- Turns a gear motor's rotation into the pull that shuts a robot's claw. It must hold the grip with the power off.
- Datum: the rear face of an angular contact bearing, 12 × 32 × 10; forward is positive. Its inner ring is 18.4 mm across.
- Behind it: an 8 mm motor shaft ending at -7.1, with a 3 × 16 mm cross pin at -11.1, and a thrust washer whose face is at -14.5. The motor must carry no thrust.
- Ahead: a 13 mm passage from 11 to 30. Then a bronze nut, M12 × 1.75, 18 mm long, whose middle travels from 41 to 67.
- A steady plate has an 8.1 mm bore from 80 to 94.
- Pull while shutting: 2,400 N lasting, 3,600 N peak. Motor torque: 3 N·m lasting, 4.5 N·m peak.
- 40 a year.

Thrust and drive are kept apart. An 18 mm collar presses on the bearing's inner ring as the claw shuts, and on the washer, with 0.4 mm of play, as it opens. The motor's shaft enters an 8.2 mm hole in the collar, and its cross pin lies in a 3.1 mm slot. The pin turns the screw but can slide lengthwise, so no thrust reaches the motor.

The screw is C45, turned and threaded on a centre. Ahead of the collar comes a 12 f7 seat for the bearing, then a 9.6 mm relief, then 59 mm of M12 thread. That covers the nut at both ends of its travel and still passes the 13 mm bore. The 8 mm tip runs in the steady plate.

The seat is a sliding fit for the sake of the opening stroke. A k6 seat would grip the inner ring, so the screw would drag the ring back with it and load the bearing the wrong way before the collar had crossed its 0.4 mm to the washer; an angular contact bearing takes thrust one way only. At 12 f7 (11.966 to 11.984 mm) the seat has 0.008 to 0.034 mm of play in the ring's bore of 11.992 to 12 mm, and the screw slides through.

The relief is the weakest section. The pull gives 3,600 N / 72 mm² = 50 MPa, and the peak torque of 4.5 N·m adds 26 MPa of shear: together √(50² + 3 × 26²) = 67 MPa. Normalised C45 yields at about 305 MPa.

The thread climbs at only 2.9 degrees, less than the friction angle of steel on bronze, so the claw stays shut unpowered.

The part in CadQuery (millimetres):

```python
"""Grip screw. M12; its collar bears on the 7201 bearing as the claw shuts, on a washer as it opens, and floats on the motor's shaft, whose cross pin lies in its slot.
z runs forward; the bearing's rear face, the brief's datum, lies at z = 103."""

import cadquery as cq

SMALL_PIN = 3
SPINDLE_FACE = 84
SPIGOT_END = SPINDLE_FACE + 2.5
GRIP_COLLAR = SPIGOT_END + 2.4
GRIP_SHAFT = 8
GRIP_SLOT = (SMALL_PIN + 0.1, 5.5)
NECK_END = 116
GRIP_BEARING = 103
CLAW_PLATE = (NECK_END, 197, 142)
BRIDGE_SCREWS = [(190, -10), (190, 10)]
BRIDGE = (14, 32)
GRIP_SEAT = 11.975  # 12 f7: the screw slides through the bearing's inner ring as the claw opens

back, seat, end, tip = GRIP_COLLAR, GRIP_BEARING + 10, BRIDGE_SCREWS[0][0] - BRIDGE[0] / 2 - 1, CLAW_PLATE[1] + 1

screw = (
    cq.Workplane("XZ")
    .polyline([
        (0, back), (8.5, back), (9, back + 0.5), (9, GRIP_BEARING),
        (GRIP_SEAT / 2, GRIP_BEARING), (GRIP_SEAT / 2, seat + 6),
        (4.8, seat + 6), (4.8, seat + 10), (6, seat + 11.2),
        (6, end - 1.2), (4.8, end), (4, end),
        (4, tip - 0.5), (3.5, tip), (0, tip),
    ])
    .close()
    .revolve(360, (0, 0), (0, 1))
)

rear = cq.Workplane("XY", origin=(0, 0, back))
screw = screw.cut(rear.circle((GRIP_SHAFT + 0.2) / 2).extrude(8))
screw = screw.cut(rear.rect(20, GRIP_SLOT[0]).extrude(GRIP_SLOT[1]))

result = screw
```
